This plate closes a servo's motor bay and holds its gear train; we need 20,000 a year. Zero is its joint with the top cover, mid-case, in mm. The case is 40.3×20.2. The cover's rim opening is 38.1×18, 1.4 high. The lower case starts at -4.9, rebated 38.7×18.6×1. Screws of 1.7 pass at ±17.55, ±7.5.

At x -10: a motor 16 across, face at -2, pilot 5×1, M1.6 threads at y ±6, pinion 3.25 across up to 1.9; above, a fixed 1.5 shaft from 3, inside a drum of 7.5 bore, 2.1 to 4.6. At x -0.8: a 4×2.2 bush, top 0.9, and a 16.3 wheel at 1 to 1.7, meshing with that pinion. At x 10.1: a bearing, bore 6, at 2.1 to 5.6, taking 400 N sideways; below, a potentiometer, 11×8.8: face -2, spigot 5×0.8, 3 mm shaft upward, screw ears -5.7 at y ±6.4. Gear centres within 0.04. Greased.

Everything here hangs on position, so one piece carries all three shaft lines. It is moulded in PA6-GF30, which forms the bosses and tower at once. Register, post and shaft seats are then milled in one holding, and the motor's pilot seat from below, to hold 0.04 mm.

A 1.3 mm lip locates the cover with 0.01 mm a side. The tower stands over the motor pinion, open toward the wheel, and its top holds the fixed shaft. It tapers from 6.6 mm at its foot to 6.2 mm where the drum begins, which leaves 0.6 mm a side.

The bearing's post is 5.99 mm across with a 3.3 mm bore for the potentiometer's shaft. At the step under the bearing, 400 N x 1.75 mm over 17.4 mm³ gives 40 MPa. The sharp corner may double that, so it needs a test. Below, the post flares to 11 mm at the floor. A flat runs up its whole side from where the wheel passes.

The model, in FreeCAD:

```python
"""Gear deck. Stock is what the moulding has more on ledge, register, post, tower and seats."""

import math

import FreeCAD as App
import Part
from FreeCAD import Vector

CASE_L, CASE_W, CASE_R = 40.3, 20.2, 1.3
DECK_H = 4.9
COVER_H = 14
DRAFT, LEAST_DRAFT, SHUT_OFF = 1, 0.5, 5
LEAD_IN, SEAM = 0.3, 0.15
SCREW_INSET = 2.6
SCREW_D = 1.7
SCREW_HOLE_D = 2
SCREW_PILOT_D = 1.45
SCREW_END_ROOM = 0.6
SCREW_X, SCREW_Y = CASE_L / 2 - SCREW_INSET, CASE_W / 2 - SCREW_INSET
LIP_T, LIP_H, LIP_PLAY, LIP_R = 0.8, 0.8, 0.1, 1.1
PILOT_PLAY = 0.05  # on the diameter
REGISTER_INSET, REGISTER_H, REGISTER_PLAY = 1.1, 1.3, 0.01
CENTRES, OUTPUT_CENTRES = 9.2, 10.9
OUTPUT_X = 10.1
CENTRE_X = OUTPUT_X - OUTPUT_CENTRES
MOTOR_X = CENTRE_X - CENTRES
END_PLAY = 0.1
PASS_GAP = 0.4  # between the wheel and the post's flare below it: more than the wheel can float on its shaft
TOWER_SEAT_D = 1.49
CENTRE_BUSH_D, CENTRE_BUSH_L, CENTRE_BOSS_D = 4, 2.2, 7
GEAR1_Z = 1
DRUM_TOP_Z = 6
STUB_L = 1.4
PINION2_Z = DRUM_TOP_Z - STUB_L
OUTPUT_Z = 2.7
LOWER_SEAT_H = 2.9
LOWER_BEARING_BORE, LOWER_BEARING_WIDTH = 6, 3.5
SLIP = 0.01
LOWER_BEARING_Z = OUTPUT_Z + LOWER_SEAT_H - LOWER_BEARING_WIDTH
EDGE_R = 0.3
CORNER_BOSS_R = 1.7
DECK_T, COLUMN_R = 2, 1.9
TOWER_D, TOWER_H, HOOD_D, WINDOW_D = 6.6, 3, 4.6, 4.7
PINION_ROOM_D, PINION_ROOM_H, WHEEL1_ROOM_D = 3.7, 2.2, 16.7
POST_FOOT_D, POST_BORE_D = 7.2, 3.3
POST_FLARE_D, POST_FLARE_H = 11, 1.7
DECK_BUSH_Z = GEAR1_Z - END_PLAY - CENTRE_BUSH_L
TOWER_TOP_Z = PINION2_Z - END_PLAY
MIDDLE_INSET = 0.1
RIM_T = 0.7
LIP_INSET = MIDDLE_INSET + RIM_T + LIP_PLAY
MOTOR_PILOT_D = 5
MOTOR_PILOT_H = 1
MOTOR_HOLES = 12
MOTOR_HOLE_D = 1.8
POT_SPIGOT_D = 5
POT_SPIGOT_H = 0.8
POT_EAR_Y = 6.4
POT_EAR_W = 3.2
POT_BOSS_D = 3.6
POT_BOSS_H = 3.7
POT_BOSS_RISE, POT_RIB_T = 0.5, 1


def drawn_in(height, draft):
    """How far a wall with that draft leans in over a height."""
    return height * math.tan(math.radians(draft))


def closed_wire(*curves):
    return Part.Wire([curve.toShape() for curve in curves])


def rounded_rectangle(length, width, radius, z):
    x, y = length / 2, width / 2
    k = radius * (1 - math.sqrt(0.5))

    def p(px, py):
        return Vector(px, py, z)

    return closed_wire(
        Part.LineSegment(p(-x + radius, -y), p(x - radius, -y)),
        Part.Arc(p(x - radius, -y), p(x - k, -y + k), p(x, -y + radius)),
        Part.LineSegment(p(x, -y + radius), p(x, y - radius)),
        Part.Arc(p(x, y - radius), p(x - k, y - k), p(x - radius, y)),
        Part.LineSegment(p(x - radius, y), p(-x + radius, y)),
        Part.Arc(p(-x + radius, y), p(-x + k, y - k), p(-x, y - radius)),
        Part.LineSegment(p(-x, y - radius), p(-x, -y + radius)),
        Part.Arc(p(-x, -y + radius), p(-x + k, -y + k), p(-x + radius, -y)),
    )


def rounded_block(length, width, radius, *levels):
    """A block with rounded corners through (inset, height) levels."""
    wires = [rounded_rectangle(length - 2 * i, width - 2 * i, radius - i, z) for i, z in levels]
    return Part.makeLoft(wires, True, True)


def case_block(inset, radius, *levels):
    """The case's outline drawn in by inset, through (further inset, height) levels."""
    return rounded_block(CASE_L - 2 * inset, CASE_W - 2 * inset, radius, *levels)


def corner_blocks(corner_r, z, height, draft=0):
    """A block round each case screw, which widens upward by the draft."""
    side = 2 * (SCREW_INSET + corner_r)
    block = rounded_block(side, side, corner_r, (0, z), (-drawn_in(height, draft), z + height))
    return [block.translated(Vector(x, y, 0)) for x in (-CASE_L / 2, CASE_L / 2) for y in (-CASE_W / 2, CASE_W / 2)]


def screw_holes(z, d, depth):
    return [Part.makeCylinder(d / 2, depth, Vector(x, y, z)) for x in (-SCREW_X, SCREW_X) for y in (-SCREW_Y, SCREW_Y)]


def seat(d, depth, x, z, way, lead_in=LEAD_IN, stock=0):
    """A round seat with a lead-in, its mouth at (x, 0, z); way is 1 if it runs upward, -1 if downward. Stock stays on its wall and floor."""
    bore, floor = d - 2 * stock, depth - stock
    lead_h = lead_in + stock
    axis = Vector(0, 0, way)
    mouth = Part.makeCone(d / 2 + lead_in, bore / 2, lead_h, Vector(x, 0, z), axis)
    return mouth.fuse(Part.makeCylinder(bore / 2, floor - lead_h, Vector(x, 0, z + way * lead_h), axis))


def screw_pilot(z, grip):
    """The hole in which a screw forms its thread, from z upward."""
    return seat(SCREW_PILOT_D, grip + SCREW_END_ROOM, 0, z, 1, (SCREW_D - SCREW_PILOT_D) / 2)


def moulded_room(z, inset, radius, corner_r, depth, draft):
    """A room from that height upward, its floor rounded into its walls, with a block left standing round each case screw."""
    room = case_block(inset, radius, (0, z), (drawn_in(depth, draft), z + depth))
    room = room.makeFillet(EDGE_R, [e for e in room.Edges if e.CenterOfMass.z > z + depth - 0.01])
    return room.cut(corner_blocks(corner_r, z, depth, draft))


def wheel_way(z, draft):
    """The way of gear 1 from z upward, which widens by the draft."""
    x, lean = WHEEL1_ROOM_D / 2, drawn_in(COVER_H, draft)
    section = Part.makePolygon([
        Vector(CENTRE_X + px, -CASE_W / 2, pz)
        for px, pz in ((-x, z), (x, z), (x + lean, z + COVER_H), (-x - lean, z + COVER_H), (-x, z))
    ])
    return Part.Face(section).extrude(Vector(0, CASE_W, 0))


def window_outline(z):
    """The pinion's room, wider toward gear 1; its inner corners round off as the draft draws it in."""
    inset = drawn_in(z + DECK_T, LEAST_DRAFT)
    wide, narrow = WINDOW_D / 2, PINION_ROOM_D / 2
    x = CENTRES - WHEEL1_ROOM_D / 2
    y = math.sqrt(narrow**2 - x**2)
    step_x = x + inset
    step_y = math.sqrt((wide - inset) ** 2 - step_x**2)
    part = 1 - inset / narrow
    turn = math.atan2(y, x) / 2 - math.pi / 2
    mid_x, mid_y = x + inset * math.cos(turn), y + inset * math.sin(turn)

    def p(px, py):
        return Vector(MOTOR_X + px, py, z)

    return closed_wire(
        Part.LineSegment(p(step_x, step_y), p(step_x, y)),
        Part.Arc(p(step_x, y), p(mid_x, mid_y), p(x * part, y * part)),
        Part.Arc(p(x * part, y * part), p(inset - narrow, 0), p(x * part, -y * part)),
        Part.Arc(p(x * part, -y * part), p(mid_x, -mid_y), p(step_x, -y)),
        Part.LineSegment(p(step_x, -y), p(step_x, -step_y)),
        Part.Arc(p(step_x, -step_y), p(wide - inset, 0), p(step_x, step_y)),
    )


stock = 0

top_inset, lip_z = REGISTER_INSET + REGISTER_PLAY, -DECK_H - LIP_H

# The visible band, with a lip into the middle case and the register for the top cover
edge = SEAM + stock
deck = case_block(
    0, CASE_R,
    (edge, stock), (drawn_in(edge, LEAST_DRAFT), stock - edge), (drawn_in(DECK_H + stock, LEAST_DRAFT), -DECK_H),
)
deck = deck.fuse(case_block(LIP_INSET, LIP_R, (0, -DECK_H), (0, lip_z + SEAM), (SEAM, lip_z)))
edge = LEAD_IN + stock
deck = deck.fuse(case_block(top_inset - stock, LIP_R + stock, (0, 0), (0, REGISTER_H - edge), (edge, REGISTER_H)))
inside = case_block(top_inset + LIP_T, LIP_R, (0, 0), (0, REGISTER_H))
deck = deck.cut(inside.cut(corner_blocks(CORNER_BOSS_R, 0, REGISTER_H)))
deck = deck.cut(Part.makeCylinder(WHEEL1_ROOM_D / 2, REGISTER_H, Vector(CENTRE_X, 0, 0)))
deck = deck.cut(moulded_room(lip_z, LIP_INSET + LIP_T, LIP_R, COLUMN_R, -lip_z - DECK_T, LEAST_DRAFT))
deck = deck.cut(screw_holes(lip_z, SCREW_HOLE_D, REGISTER_H - lip_z))
deck = deck.removeSplitter()

# Tower over the motor pinion: it carries the far shaft, and is open toward gear 1 inside the motor's pilot seat
motor = Vector(MOTOR_X, 0, 0)
tower = Part.makeCone(TOWER_D / 2, TOWER_D / 2 - drawn_in(TOWER_H, SHUT_OFF), TOWER_H, motor)
deck = deck.fuse(tower.cut(wheel_way(0, SHUT_OFF)))
hood_h = TOWER_TOP_Z + stock
deck = deck.fuse(Part.makeCone(HOOD_D / 2, HOOD_D / 2 - drawn_in(hood_h, SHUT_OFF), hood_h, motor))
# The window starts within the motor's pilot seat
deck = deck.cut(Part.makeLoft([window_outline(-DECK_T + MOTOR_PILOT_H), window_outline(PINION_ROOM_H)], True, True))
deck = deck.cut(seat(MOTOR_PILOT_D + SLIP, MOTOR_PILOT_H + END_PLAY, MOTOR_X, -DECK_T, 1, stock=stock))
deck = deck.cut(seat(TOWER_SEAT_D, hood_h - TOWER_H, MOTOR_X, hood_h, -1, LEAD_IN + stock, stock))
for y in (-MOTOR_HOLES / 2, MOTOR_HOLES / 2):
    deck = deck.cut(Part.makeCylinder(MOTOR_HOLE_D / 2, DECK_T, Vector(MOTOR_X, y, -DECK_T)))

# Boss for the centre shaft's bush
deck = deck.fuse(Part.makeCylinder(CENTRE_BOSS_D / 2, DECK_BUSH_Z + CENTRE_BUSH_L, Vector(CENTRE_X, 0, 0)))
deck = deck.cut(seat(CENTRE_BUSH_D, CENTRE_BUSH_L, CENTRE_X, DECK_BUSH_Z + CENTRE_BUSH_L, -1, stock=stock))

# Hollow post for the lower bearing, flared into the floor, and flatted where gear 1 passes over the flare
output = Vector(OUTPUT_X, 0, 0)
post_top = LOWER_BEARING_Z + LOWER_BEARING_WIDTH
journal = Part.makeCylinder((LOWER_BEARING_BORE - SLIP) / 2 + stock, post_top, output)
journal = journal.makeChamfer(LEAD_IN + stock, [e for e in journal.Edges if e.CenterOfMass.z > post_top - 0.01])
flare = Part.makeCone(POST_FLARE_D / 2, POST_FOOT_D / 2, POST_FLARE_H, output)
foot = Part.makeCylinder(POST_FOOT_D / 2, LOWER_BEARING_Z + stock - POST_FLARE_H, Vector(OUTPUT_X, 0, POST_FLARE_H))
post = flare.fuse(foot).fuse(journal).removeSplitter()
deck = deck.fuse(post.cut(wheel_way(GEAR1_Z - PASS_GAP, LEAST_DRAFT)))
deck = deck.cut(Part.makeCylinder(POST_BORE_D / 2, COVER_H, Vector(OUTPUT_X, 0, -DECK_T)))

# Seat of the potentiometer, and its two screw bosses, which rise through the floor
deck = deck.cut(seat(POT_SPIGOT_D + PILOT_PLAY, POT_SPIGOT_H + END_PLAY, OUTPUT_X, -DECK_T, 1))
boss_l = CASE_W / 2 - LIP_INSET - LIP_T / 2 - POT_EAR_Y
lean = drawn_in(POT_BOSS_H, DRAFT)
for side in (-1, 1):
    ear_y = side * POT_EAR_Y
    boss = Part.makeCone(
        POT_BOSS_D / 2, POT_BOSS_D / 2 - lean, POT_BOSS_H, Vector(OUTPUT_X, ear_y, -DECK_T), Vector(0, 0, -1)
    )
    ends = []
    for inset, z in ((0, -DECK_T), (lean, -DECK_T - POT_BOSS_H)):
        x, y = POT_RIB_T / 2 - inset, boss_l / 2 - inset
        mid_y = ear_y + side * boss_l / 2
        ends.append(Part.makePolygon([
            Vector(OUTPUT_X + px, mid_y + py, z) for px, py in ((-x, -y), (x, -y), (x, y), (-x, y), (-x, -y))
        ]))
    deck = deck.fuse(boss.fuse(Part.makeLoft(ends, True, True)))
    deck = deck.fuse(Part.makeCylinder(POT_EAR_W / 2, POT_BOSS_RISE, Vector(OUTPUT_X, ear_y, 0)))
    pilot = screw_pilot(-DECK_T - POT_BOSS_H, POT_BOSS_H + DECK_T + POT_BOSS_RISE)
    deck = deck.cut(pilot.translated(Vector(OUTPUT_X, ear_y, 0)))

result = deck.removeSplitter()
Part.show(result)
```
